- In a gate valve's air cylinder, this rod joins piston to stem and works two end-of-stroke switches. 400 a year.
- Datum: the rod's front face with the valve shut. Opening moves the rod 18 mm backward.
- Stem: a 9.94 mm shank enters 3 mm, then an M6 thread reaches 12 mm deep. A bellows, which must not be twisted, fixes the stem's angle. The stem's front end is a flat tongue 3 mm thick, within reach until the linkage is fitted.
- Bush: 12 mm bore, 42.5 to 54.5 mm behind the datum; an O-ring seals just ahead of it.
- Piston: front at 55 mm, with a 12 mm socket 3 mm deep and an M5 screw from behind.
- Switch rollers: 4.8 mm, at 4.6 and 26.4 mm. Their centres rest 14.5 mm from the axis and trip at 16.5 mm. Each must trip 0.55 mm before its end of stroke.
- The chamber round the front is 34 mm wide; a side window shows the rod up to 30 mm behind the datum. The window is 9 mm wide, and its outer edge is 23 mm from the axis.
- Loads: 1,040 N push, 950 N pull, and in normal use about 195 N sideways at the bush.
- Dry air, below 50 °C, 250,000 cycles.

The switches must report the stem's true position, so I turn the cam and rod from one piece of 304. A separate cam could slip and give a false signal.

The cam is a 13 mm long drum, 30 mm across, with a 6 mm ramp at each end and a 1 mm flat between. Being round, it works at any angle. The ramps start at 21 mm diameter, below the resting rollers, so a roller meets a slope and not a step. They rise 4.5 mm in 6, so the last 0.55 mm of stroke lifts a roller 0.41 mm past its trip point.

The shank is 11.94 mm, for a running fit in the bush, with a tapered end that spares the O-ring on assembly. A 10 mm socket centres the stem ahead of the M6 thread, and the rear end is tapped M5.

The rod has no cross hole for a bar to hold it while the piston's screw is tightened. The M6 thread can stop the rod at any angle, and the window admits a 3 mm bar only within about 7° of square, so most rods couldn't be held this way. Hold the stem's tongue in a slotted key instead, before the linkage is fitted. Tightening the piston's screw then also tightens the rod on the stem, and the bellows isn't twisted.

The model, in FreeCAD:

```python
"""Piston rod."""

import FreeCAD as App
import Part
from FreeCAD import Vector

FIT = 0.03
STEM_D = 10
STEM_L = 50
STEM_THREAD = (6, 9)
STEM_SOCKET = 3
BELLOWS_AT = -2
FLOOR_AT = 100
LEAD_IN = 0.5
ROD_D, CAM_D, CAM_FLAT, CAM_RAMP, CAM_RISE = 12, 30, 1, 6, 4.5
ROD_SOCKET = 3
ROD_AT = BELLOWS_AT + STEM_L - STEM_SOCKET
TAPPED = {"front": 8.5, "lid": 10, "box": 9.5, "bracket": 6.6, "manifold": 8.5, "valve": 10, "stem": 15.5, "piston": 13, "coil": 8}  # depths of the blind threads

r, cam = ROD_D / 2 - FIT, CAM_D / 2
drum, end = 2 * CAM_RAMP + CAM_FLAT, FLOOR_AT + ROD_SOCKET - ROD_AT

# The drum at its front is the cam for both switches.
rod = Part.makeCone(cam - CAM_RISE, cam, CAM_RAMP)
rod = rod.multiFuse([
    Part.makeCylinder(cam, CAM_FLAT, Vector(0, 0, CAM_RAMP)),
    Part.makeCone(cam, cam - CAM_RISE, CAM_RAMP, Vector(0, 0, drum - CAM_RAMP)),
    Part.makeCylinder(r, end - 1.5 - drum, Vector(0, 0, drum)),
    Part.makeCone(r, r - LEAD_IN, 1.5, Vector(0, 0, end - 1.5)),
]).removeSplitter()

rod = rod.cut(Part.makeCylinder(STEM_THREAD[0] / 2, TAPPED["stem"]))
rod = rod.cut(Part.makeCylinder(STEM_D / 2, STEM_SOCKET))
rod = rod.cut(Part.makeCylinder(5 / 2, TAPPED["piston"], Vector(0, 0, end - TAPPED["piston"])))

result = rod.removeSplitter()
Part.show(result)
```
